- Fixed core of a motorised robot wheel. Depths are from the arm's mounting face.
- Arm: three M2.5 screws on an 18 mm circle; pocket 3.0 mm deep, 24.6 mm round, flats 8.6 mm from the axis between the screws.
- Two 5 × 13 × 4 bearings, centred at 8 and 21 mm, 300 N each. The first locates, with 100 N axially; the second slides under a 0.8 mm wave washer.
- Stator: 16 mm bore, 12.2 to 19.2 mm deep; 2 mm key reaching in to radius 7.45, between two screws; 0.85 N·m.
- Driver board: near face at 8.5 mm, three M2 screws at radius 10.7, 15° past the arm's; 0.4 mm thermal pads, radius 9 to 13.3.
- Turning cover from 3.5 mm; its seal needs 25 mm diameter at 5 mm.
- Six 1 mm wires in a row at 1.5 mm pitch, 9.9 mm off-axis opposite one screw, in a 2.4 mm soft liner; the arm is open there to let them out.
- About 5 W of heat; wet floors; 200,000 a year.

One piece must locate bearings, stator and seal and carry heat to the arm. Die-cast A380 does this at 200,000 a year. The die gives the triangle, wire slot and keyway their draft; a lathe finishes the fits.

- Both bearing seats and the 15.96 mm stator seat are turned in one chucking, so the air gap stays even. The locating seat is 13.02 mm, for bonding; the other is 13.01 mm, for sliding. An 11.4 mm shoulder stands between them.
- The base stops 3.2 mm below the mounting face. It stands 0.3 mm above the turning cover, so the arm can't rub there.
- A short cone leads the seal onto the 25 mm land.
- The 27 mm flange backs the thermal pads. Three short posts on it set their squeezed thickness.
- The board's holes are turned 15° from the arm's, so the two sets pass each other.
- Thin spots are about 0.7 mm under the keyway and 0.5 mm outside the slot's ends.

The model, in CadQuery:

```python
"""Carrier. The arm's mounting face is at z = 24.5, and depths from it run toward -Z. The first lobe points to +X, the wires leave at -X. casting: the section as it leaves the die, which gives the piece before it is drilled."""

import math
import cadquery as cq

CUP_T = 1.2
CUP_BEND_R = 2.4
CUP_Z0 = 1.2
CUP_FLOOR_Z = CUP_Z0 + CUP_T
MAGNET_H = 8
MAGNET_Z = CUP_FLOOR_Z + CUP_BEND_R
BOSS_D = 25  # the round base, on which the seal runs
LOBE_D = 24.4  # the triangle's corners pass inside the seal's lip
SEAL_LEAD_IN = 0.7  # height of the cone between the two
BOSS_FLAT_R = 8.4
BOSS_Z = 24.5
BASE_Z = 21.3  # above the cover's ring, so that the arm can't bear on what turns; the arm's pocket is 3 deep
BOSS_DRAFT = 1.5
MOUNT_R = 9  # three M2.5 on an 18 mm circle
MOUNT_D = 2.5
MOUNT_DEPTH = 5
MOUNT_DRILL = (2.05, 6)  # diameter, depth
RECESS_D = 13.1
FLANGE_D = 27
FLANGE_Z0 = 16.4
FLANGE_Z1 = 17.9
HUB_D = 17
HUB_ROOT_D = 17.15
HUB_FILLET = 0.35
HUB_END_Z = 1.3
CORE_SEAT_D = 15.96
KEYWAY_W = 2.1
KEYWAY_R = 7.35
KEYWAY_DRAFT = 0.6
TOP_SEAT_D = 13.02  # for 695, G7: bonded in, so that the ring isn't pinched; this bearing locates the rotor
LOW_SEAT_D = 13.01  # for 695, H7: this one slides under the wave washer
SHOULDER_D = 11.4
POST_D = 3.4  # the board's stand-offs
BOARD_SCREW_R = 10.7
BOARD_SCREW_TURN = 15
BOARD_THREAD_DEPTH = 3.6
BOARD_DRILL = (1.6, 4.25)  # diameter, depth
DRILL_POINT = 140
LEAD_IN = 0.3
BEARING_W = 4
BEARING_LOW_Z = 1.5
BEARING_TOP_Z = 14.5
WAVE_H = 0.8  # working height, 1.18 free
SHEET_T = 0.5
SHEETS = 14
CORE_H = SHEETS * SHEET_T
CORE_Z0 = MAGNET_Z + (MAGNET_H - CORE_H) / 2
CORE_Z1 = CORE_Z0 + CORE_H
CORE_TURN = -60  # first tooth, from the boss's first lobe
BOARD_T = 1
BOARD_Z0 = 15
BOARD_Z1 = BOARD_Z0 + BOARD_T
SCREW_D = 2
WIRE_PITCH = 1.5
WIRE_ROW_R = 9.9
WIRE_COLOURS = ["grey", "white", "orange", "yellow", "green", "blue"]  # brake, 0 V, supply, speed pulses, direction, PWM
ROW_L = (len(WIRE_COLOURS) - 1) * WIRE_PITCH
OUTLET_W = 2.3  # mouth of the carrier's slot
OUTLET_DRAFT = (1.2, 0.6)  # outside, inside


def polar(r, angle):
    return r * math.cos(math.radians(angle)), r * math.sin(math.radians(angle))


def half_section(points):
    """A section to revolve about Z, through (r, z) points; a third number rounds that corner."""
    corners = [p[:2] for p in points]
    section = cq.Sketch().polygon(corners + corners[:1])
    for r, z, radius in (p for p in points if len(p) == 3):
        section = section.vertices(cq.selectors.NearestToPointSelector((r, z, 0))).fillet(radius).reset()
    return cq.Workplane("XZ").placeSketch(section)


def drilled(d, depth):
    """A blind hole from z = 0 downward, with the drill's point."""
    point = d / 2 / math.tan(math.radians(DRILL_POINT / 2))
    section = half_section([(0, 0), (d / 2, 0), (d / 2, -depth), (0, -depth - point)])
    return section.revolve(360, (0, 0, 0), (0, 1, 0))


MOUNT_HOLES = [polar(MOUNT_R, 120 * k) for k in range(3)]
BOARD_SCREWS = [polar(BOARD_SCREW_R, BOARD_SCREW_TURN + 120 * k) for k in range(3)]


def carrier_section():
    seat, slide, low, top = TOP_SEAT_D / 2, LOW_SEAT_D / 2, BEARING_LOW_Z + BEARING_W + WAVE_H, BEARING_TOP_Z
    return [(RECESS_D / 2 + LEAD_IN, BOSS_Z), (RECESS_D / 2, BOSS_Z - LEAD_IN), (RECESS_D / 2, top + BEARING_W + 2 * LEAD_IN), (seat, top + BEARING_W + LEAD_IN),
            (seat, top), (SHOULDER_D / 2, top), (SHOULDER_D / 2, low), (slide, low), (slide, HUB_END_Z + LEAD_IN), (slide + LEAD_IN, HUB_END_Z),
            (CORE_SEAT_D / 2 - LEAD_IN, HUB_END_Z), (CORE_SEAT_D / 2, HUB_END_Z + LEAD_IN), (CORE_SEAT_D / 2, CORE_Z1), (HUB_D / 2, CORE_Z1),
            (HUB_ROOT_D / 2, FLANGE_Z0, HUB_FILLET), (FLANGE_D / 2, FLANGE_Z0), (FLANGE_D / 2, FLANGE_Z1), (BOSS_D / 2, FLANGE_Z1, 0.2),
            (BOSS_D / 2, BASE_Z - SEAL_LEAD_IN), (LOBE_D / 2, BASE_Z), (LOBE_D / 2, BOSS_Z - 0.2), (LOBE_D / 2 - 0.2, BOSS_Z)]


casting = None

carrier = half_section(casting or carrier_section()).revolve(360, (0, 0, 0), (0, 1, 0))

# three drafted flats leave the blunt triangle
lean = math.tan(math.radians(BOSS_DRAFT))
flat = (
    cq.Workplane("XZ")
    .polyline([(BOSS_FLAT_R + (BOSS_Z - BASE_Z) * lean, BASE_Z), (BOSS_D, BASE_Z), (BOSS_D, BOSS_Z + 1), (BOSS_FLAT_R - lean, BOSS_Z + 1)])
    .close()
    .extrude(BOSS_D / 2, both=True)
)
for k in range(3):
    carrier = carrier.cut(flat.rotate((0, 0, 0), (0, 0, 1), 60 + 120 * k))

# stand-offs for the board
posts = (
    cq.Workplane("XY", origin=(0, 0, FLANGE_Z0))
    .pushPoints(BOARD_SCREWS)
    .circle(POST_D / 2)
    .extrude(BOARD_Z1 - FLANGE_Z0)
)
carrier = carrier.union(posts)

# cored slot for the cable outlet
outlet_depth = BASE_Z - FLANGE_Z0
outlet_end_w = OUTLET_W - 2 * outlet_depth * math.tan(math.radians(OUTLET_DRAFT[0]))
outlet = (
    cq.Workplane("XY", origin=(-WIRE_ROW_R, 0, BASE_Z))
    .slot2D(ROW_L + OUTLET_W, OUTLET_W, 90)
    .workplane(offset=-outlet_depth)
    .slot2D(ROW_L + outlet_end_w, outlet_end_w, 90)
    .loft()
)
carrier = carrier.cut(outlet)

# cast keyway for the core
keyway_l = CORE_Z1 - (HUB_END_Z - 1)
keyway_spread = 2 * keyway_l * math.tan(math.radians(KEYWAY_DRAFT))
keyway = (
    cq.Workplane("XY", origin=(KEYWAY_R + 1, 0, CORE_Z1))
    .rect(2, KEYWAY_W)
    .workplane(offset=-keyway_l)
    .rect(2 + keyway_spread, KEYWAY_W + keyway_spread)
    .loft()
    .rotate((0, 0, 0), (0, 0, 1), CORE_TURN)
)
carrier = carrier.cut(keyway)

if not casting:
    for x, y in MOUNT_HOLES:
        carrier = carrier.cut(drilled(*MOUNT_DRILL).translate((x, y, BOSS_Z)))
    carrier = (
        carrier.faces(">Z")
        .workplane(origin=(0, 0, 0))
        .pushPoints(MOUNT_HOLES)
        .cskHole(MOUNT_D, MOUNT_D + 0.3, 90, depth=MOUNT_DEPTH)
    )
    board_hole = (
        drilled(*BOARD_DRILL)
        .union(cq.Workplane("XY").circle(SCREW_D / 2).extrude(-BOARD_THREAD_DEPTH))
        .rotate((0, 0, 0), (1, 0, 0), 180)
    )
    for x, y in BOARD_SCREWS:
        carrier = carrier.cut(board_hole.translate((x, y, BOARD_Z1)))

result = carrier
```
